This panel closes the right end of an exhibit's electrical cabinet and carries its control box. Datum: the frame's centre line, at floor level; plus is toward the back.

- Frame: 624 wide, from 84 up; the table's edge ends at 599. Screws at 0 and ±200, heights 104 and 589, and at ±292, height 160.
- Control box: 240 x 320, 3 kg, centred at (5, 364). From that centre: M4 at (±95, ±135), (-89, -70), (25, -70) and (55, -120); 25 mm grommets at (60, 0), (60, ±65), (-32, -2) and (-32, -138).
- Main switch at (-170, 364): 10 mm hole, four M4 on a 36 mm square.
- M16 cord gland at (200, 170).

Warm air must leave high up, through two 120 mm mesh filters bolted behind on 105 mm squares. Legs begin at ±272 and the top rail at 578. Fingers must stay out. Five a year.

Everything lies in one plane, so this is a flat laser-cut sheet with no folds. It measures 624 x 514.5 mm and stops 0.5 mm below the table's edge.

The box's 30 N, about 60 mm out, make only 1.8 N m, which 1.9 mm of 5052 aluminium carries through the four outer screws.

The filters have to fit between the box, which ends at 125, and the leg at 272. Centred at ±210 they span 150 to 270. At height 499 they end at 559, clear of the top rail. In front of each I cut eight slots, 80 x 5 mm at 14 mm pitch. The 9 mm webs keep the sheet stiff and the slots keep fingers off the mesh.

M4 holes are 4.5 mm and the gland's 16.2 mm. The sheet is powder coated, with masking for bare contacts.

The model, in CadQuery:

```python
"""Right panel."""

import cadquery as cq

BOTH = (-1, 1)
CLEAR = {2.5: 2.9, 3: 3.4, 4: 4.5, 5: 5.5, 6: 6.6, 8: 9, 10: 11}
GROMMET_HOLE = 25
FRAME_W = 624
TUBE = 40
CASTOR_H = 76
PAD_T = 7.94
FRAME_Z = CASTOR_H + PAD_T
LEG_Y = (FRAME_W - TUBE) / 2
BOTTOM_RAIL_Z = FRAME_Z + TUBE / 2
SIDE_T = 1.9
PANEL_Z = (84, 598.5)
STUD_Z = (99, 345, 589)
SIDE_SCREW_Y = (-200, 0, 200)
SIDE_STUD_Z = 160  # the side panels' black screws in the legs
VENT_L, VENT_W, VENT_PITCH, VENTS, VENT_Y, VENT_Z = 80, 5, 14, 8, 210, (199, 499)  # air goes in low on the left and out high on the right
FILTER_BOLTS = 105
BOX_Y = 5
BOX_Z = 364
BOX_SCREWS = [(u * 95, v * 135) for u in BOTH for v in BOTH]
BOX_RAIL_AT, BOX_RAIL_L, DIN_SCREW_IN = (-32, -70), 130, 8  # breaker and fuses are behind the door, where a hand resets them
LOOMS, FUSE_GROMMET, EARTH_AT = ((60, -65), (60, 0), (60, 65)), 68, (55, -120)
BOX_GROMMETS = [*LOOMS, *((BOX_RAIL_AT[0], BOX_RAIL_AT[1] + s * FUSE_GROMMET) for s in BOTH)]
BOX_RAIL_SCREWS = [(BOX_RAIL_AT[0] + s * (BOX_RAIL_L / 2 - DIN_SCREW_IN), BOX_RAIL_AT[1]) for s in BOTH]
GLAND_AT, GLAND_HOLE, MAIN_AT, MAIN_HOLE, MAIN_BOLTS = (200, 170), 16.2, (-170, 364), 10, 36  # on the right panel


def drill(body, spots, d):
    return body.cut(cq.Workplane("XY").pushPoints(spots).circle(d / 2).extrude(SIDE_T))


def cladding(width, heights, t, screws):
    sheet = (
        cq.Workplane("XY")
        .moveTo(0, sum(heights) / 2)
        .rect(width, heights[1] - heights[0])
        .extrude(t)
        .edges("|Z")
        .fillet(2)
    )
    return drill(sheet, screws, CLEAR[4])


SIDE_SCREWS = [(y, z) for y in SIDE_SCREW_Y for z in (BOTTOM_RAIL_Z, STUD_Z[2])]
SIDE_STUDS = [(s * LEG_Y, SIDE_STUD_Z) for s in BOTH]
MAIN_SCREWS = [(u * MAIN_BOLTS / 2, v * MAIN_BOLTS / 2) for u in BOTH for v in BOTH]
FILTER_HOLES = [(u * FILTER_BOLTS / 2, v * FILTER_BOLTS / 2) for u in BOTH for v in BOTH]
vent_z = VENT_Z[1]

panel = cladding(FRAME_W, PANEL_Z, SIDE_T, SIDE_SCREWS + SIDE_STUDS)
vents = (
    cq.Workplane("XY", origin=(0, vent_z, 0))
    .rarray(2 * VENT_Y, VENT_PITCH, 2, VENTS)
    .slot2D(VENT_L, VENT_W)
    .extrude(SIDE_T)
)
panel = panel.cut(vents)
panel = drill(panel, [(s * VENT_Y + u, vent_z + v) for s in BOTH for u, v in FILTER_HOLES], CLEAR[4])
for spots, d in ((BOX_SCREWS + BOX_RAIL_SCREWS + [EARTH_AT], CLEAR[4]), (BOX_GROMMETS, GROMMET_HOLE)):
    panel = drill(panel, [(BOX_Y + u, BOX_Z + v) for u, v in spots], d)
for spots, d in (([(0, 0)], MAIN_HOLE), (MAIN_SCREWS, CLEAR[4])):
    panel = drill(panel, [(MAIN_AT[0] + u, MAIN_AT[1] + v) for u, v in spots], d)
panel = drill(panel, [GLAND_AT], GLAND_HOLE)

result = panel
```
